Flux and solder drops fall on the fore-and-aft axis of a soldering robot. Design the fixed cover that keeps them off its rails and belt while the saddle travels underneath and reaches up round both sides.

Datum: top edges of the two end plates that carry the cover, on the axis centre line.
- End plates: 8 mm thick, 524 mm apart, 92 mm wide. Each has two M4 threads in its top edge, 30 mm either side of centre.
- Saddle plate: top face 18 mm below the datum.
- Saddle legs: inner faces 60 mm either side of centre.
- Table: underside 7 mm above the datum. It passes over the ends of the cover too.

Someone will lean on it: allow 100 N at mid-span with no more than 2 mm of sag. 300 a year.

The cover spans 524 mm with nothing under it, inside a 7 mm slot below the table. A flat 3 mm strip would sag about 17 mm under 100 N, so the section needs depth, and the only room is downwards, towards the saddle plate.

It is therefore a shallow channel, 114 mm wide, with a 3 mm top and 3 mm skirts. I rises from 257 to about 9,070 mm⁴, and sag falls to 100 × 524³ / (48 × 69,000 × 9,070) = 0.5 mm. The skirts end 2 mm above the saddle plate, which also keeps splashes from coming in sideways. They clear the saddle legs by 3 mm.

Extruded 6063 comes straight and constant over the 540 mm length and needs only sawing, four 4.5 mm holes and anodising. The top stands 3 mm above the end plates. Low button heads add 2.2 mm, which leaves 1.8 mm under the passing table.

The part in build123d (millimetres):

```python
"""Y cover. x runs along the axis from midway between the end plates, whose top edges, the brief's datum, are at z = 120."""

from typing import NamedTuple
from build123d import *

RIGHT = (1, 0, 0)
DOWN = (0, 0, -1)
SIDES = (-1, 1)
HALF = 262  # half the distance between the end plates
CARRIAGE_Z = (94, 102)
END_T = 8
Y_COVER_HALF = 57
Y_COVER_TOP = 123
CLEAR = {2: 2.4, 3: 3.4, 4: 4.5, 5: 5.5, 6: 6.6}
COUNTERBORE = {3: 6.2, 4: 7.5, 5: 9.5, 6: 11}


def moved(place, point):
    return (place * Pos(point)).position


def turned(place, way):
    return moved(place, way) - place.position


def pointing(at, way):
    """The place whose z axis points along way."""
    return Location(Plane(at, z_dir=way))


class Row(NamedTuple):
    """Screws of one size: where their heads bear, and the way their shanks point."""

    screw: str
    seats: list
    way: tuple

    @property
    def d(self):
        return int(self.screw.split(" M")[1].split("x")[0])

    @property
    def length(self):
        return int(self.screw.split("x")[-1])

    def at(self, place):
        return Row(self.screw, [moved(place, p) for p in self.seats], turned(place, self.way))

    def along(self, distance):
        return [Vector(p) + Vector(self.way) * distance for p in self.seats]


Y_COVER_SCREWS = Row("Button screw M4x10", [(i * (HALF + END_T / 2), j * 30, Y_COVER_TOP) for i in SIDES for j in SIDES], DOWN)
CUT = Mode.SUBTRACT


def rounds(points, way, d, length, mode=Mode.ADD):
    with Locations(*[pointing(p, way) for p in points]):
        Cylinder(d / 2, length, align=(Align.CENTER, Align.CENTER, Align.MIN), mode=mode)


def holes(points, way, d, depth, lead_in=0.0):
    rounds(points, way, d, depth, CUT)
    if lead_in:
        cones(points, way, d + 2 * lead_in, d)


def cones(points, way, wide, narrow):
    with Locations(*[pointing(p, way) for p in points]):
        Cone(wide / 2, narrow / 2, (wide - narrow) / 2, align=(Align.CENTER, Align.CENTER, Align.MIN), mode=CUT)


def passes(row, sunk=0.0, grip=None):
    """Clearance holes for a row, with their countersinks, or counterbores that reach back by sunk."""
    holes(row.seats, row.way, CLEAR[row.d], grip or row.length)
    if row.screw.startswith("Countersunk"):
        cones(row.seats, row.way, 2.24 * row.d + 0.1, CLEAR[row.d])
    if sunk:
        holes(row.seats, -Vector(row.way), COUNTERBORE[row.d], sunk)


def y_cover_section():
    skirt = CARRIAGE_Z[1] + 2
    with BuildSketch(Plane.YZ.offset(-HALF - END_T)) as section:
        with Locations((0, skirt)):
            Rectangle(2 * Y_COVER_HALF, Y_COVER_TOP - skirt, align=(Align.CENTER, Align.MIN))
            Rectangle(2 * Y_COVER_HALF - 6, Y_COVER_TOP - skirt - 3, align=(Align.CENTER, Align.MIN), mode=CUT)
        fillet(section.vertices().group_by(Axis.Y)[-1], 4)
        fillet(section.vertices().group_by(Axis.Y)[2], 1)
    return section.sketch


with BuildPart() as cover:
    extrude(y_cover_section(), 2 * (HALF + END_T), dir=RIGHT)
    passes(Y_COVER_SCREWS)

result = cover.part
```
